- Pushes caps that stand on edge, or ride on others, off a climbing track and back into the bowl. Flat caps must pass. Caps are 20 mm across and 13 high.
- Datum: the bowl's axis, heights above the bench, angles anticlockwise from above. Caps travel clockwise.
- Wall: inner radius 195. Two upright slots for M3 screws, at 34.5°, height 369.5, and at 27.5°, height 370.5, allow ±2 mm.
- Track at the wall: height 339.9 at 37.5°, rising to 349.8 at 326°, plus 1 mm of lining. It is banked 8° down toward the wall.
- The track is 32 mm wide, but 26 beyond 355°, where its lined inner edge is at radius 168.3.
- Lined sheets overhead: height 383.8 at 37.5°, and 385 from 19° to 349.5°.
- Shakes at 88 Hz. 200 a year.

Flat caps are 13 mm high and caps on edge 20, so I set the lower edge 15.5 mm over the lined track at root, middle and tip.

The blade is 2 mm stainless 304, laser cut and rolled. Its root hugs the wall from 37.5° to 24°; then it swings inward to radius 176 at 326°. There its inner face is near 174, so a cap on edge, 13 mm thick, has its centre at about 167.5. That is just past the narrowed track's edge, and it drops.

The leading end is ground at 15° down to 0.2 mm, so that caps don't stop against it. Countersunk screws keep the running face clear. The upper edge starts at 381, which still clears the sheet overhead when the wiper is set 2 mm up.

The part in build123d (millimetres):

```python
"""Wiper. Sweeps off parts that stand on edge or ride on others. It is set on a gauge laid on the lined track, and clamped by two nuts outside the wall."""

import math
from build123d import *

ON_FLOOR = (Align.CENTER, Align.CENTER, Align.MIN)
HANGING = (Align.CENTER, Align.CENTER, Align.MAX)
CLEARANCE = {3: 3.4, 4: 4.5, 8: 9, 10: 11}  # ISO 273 medium
SINK_D = 5.8
BOWL_R = 195
WALL_T = 3
SHEET_T = 2
LINING_T = 1
TRACK_W = 32
TRACK_T = 3
TRACK_PITCH = 50
TRACK_BANK = 8
TRACK_TOP = 384.5
EXIT_ANGLE = 76
SHIELD_SCREWS = ((239, 301), (226.5, 304))
FEATHER_ANGLE, FEATHER_LAND = 15, 0.2  # the leading end of the wiper
WIPER_ROOT, WIPER_BEND, WIPER_TIP, WIPER_TOP, WIPER_T, WIPER_FLAT = 37.5, 24, (176, 326), (381, 382, 384), 2, 3
WIPER_EDGE = ((BOWL_R, WIPER_ROOT), (190, 0), (WIPER_TIP[0], WIPER_TIP[1] - 360))
WIPER_GAP = 15.5
WIPER_SCREWS = ((34.5, 369.5), (27.5, 370.5))
CAP_Z = 386


def sin(angle):
    return math.sin(math.radians(angle))


def cos(angle):
    return math.cos(math.radians(angle))


def tan(angle):
    return math.tan(math.radians(angle))


def polar(radius, angle, z=0):
    return Vector(radius * cos(angle), radius * sin(angle), z)


def outward(radius, angle, z):
    """A place on a round wall: z points outward, y up."""
    return Plane(polar(radius, angle, z), x_dir=polar(1, angle + 90), z_dir=polar(1, angle)).location


def plane_through(*places):
    """The plane through three places, facing up."""
    a, b, c = (polar(*place) for place in places)
    normal = (b - a).cross(c - a)
    return Plane(a, x_dir=b - a, z_dir=normal if normal.Z > 0 else -normal)


def track_z(angle, radius=BOWL_R):
    """Height of the running face of the inner track."""
    return TRACK_TOP - (angle - EXIT_ANGLE) * TRACK_PITCH / 360 + (BOWL_R - radius) * tan(TRACK_BANK)


def arc(radius, start, end):
    return (radius, start), (radius, (start + end) / 2), (radius, end)


def drill(places, diameter, depth=4 * WALL_T):
    """Through holes in sheet, along the z of each place."""
    with Locations(*places):
        Cylinder(diameter / 2, depth, mode=Mode.SUBTRACT)


def countersink(places):
    """Holes for countersunk M3 screws, into the -z of each place on a hollow face."""
    drill(places, CLEARANCE[3])
    with Locations(*[place * Pos(0, 0, 1) for place in places]):
        Cone(1, SINK_D / 2 + 1, SINK_D / 2, align=HANGING, mode=Mode.SUBTRACT)


TRACK_R = BOWL_R - TRACK_W * cos(TRACK_BANK) - TRACK_T * sin(TRACK_BANK)
WIPER_UNDER = plane_through(*[(r, angle, track_z(360 + angle, r) + LINING_T + WIPER_GAP) for r, angle in WIPER_EDGE])
WIPER_OVER = plane_through(*[(*place, z) for place, z in zip(WIPER_EDGE, WIPER_TOP)])
SHIELD_R = TRACK_R - SHEET_T
SHIELD_SINKS, WIPER_SINKS = ([outward(radius, *mark) * Rot(0, 180, 0) for mark in marks]
                             for radius, marks in ((SHIELD_R, SHIELD_SCREWS), (BOWL_R - WIPER_T, WIPER_SCREWS)))
WIPER_FEATHER = Plane(polar(BOWL_R - FEATHER_LAND, WIPER_ROOT, WIPER_TOP[0]), x_dir=polar(1, WIPER_ROOT - 90), z_dir=polar(-1, WIPER_ROOT))


def wiper_back():
    """In plan: the root that lies on the wall, a short straight, and the blade."""
    root = Edge.make_three_point_arc(*[polar(*place) for place in arc(BOWL_R, WIPER_ROOT, WIPER_BEND)])
    straight = Edge.make_line(root @ 1, root @ 1 + (root % 1) * WIPER_FLAT)
    return root, straight, Edge.make_tangent_arc(straight @ 1, root % 1, polar(*WIPER_TIP))


root, straight, blade = wiper_back()
with BuildPart() as wiper:
    with BuildSketch(Plane.XY.offset(CAP_Z)):
        with BuildLine():
            add([root, straight, blade])
            face = CenterArc((0, 0), BOWL_R - WIPER_T, WIPER_ROOT, WIPER_BEND - WIPER_ROOT)
            knee, tip = (blade @ end + (blade % end).cross(Vector(0, 0, WIPER_T)) for end in (0, 1))
            Line(face @ 1, knee)
            TangentArc(knee, tip, tangent=face % 1)
            Line(root @ 0, face @ 0)
            Line(blade @ 1, tip)
        make_face()
    extrude(amount=TRACK_PITCH, dir=(0, 0, -1))
    split(bisect_by=WIPER_UNDER, keep=Keep.TOP)
    split(bisect_by=WIPER_OVER, keep=Keep.BOTTOM)
    countersink(WIPER_SINKS)
    with Locations(WIPER_FEATHER.location * Rot(0, -FEATHER_ANGLE, 0)):  # ground thin, so that no part stops on its end
        Box(TRACK_W, 2 * TRACK_PITCH, 2 * WIPER_T, align=ON_FLOOR, mode=Mode.SUBTRACT)

result = wiper.part
```
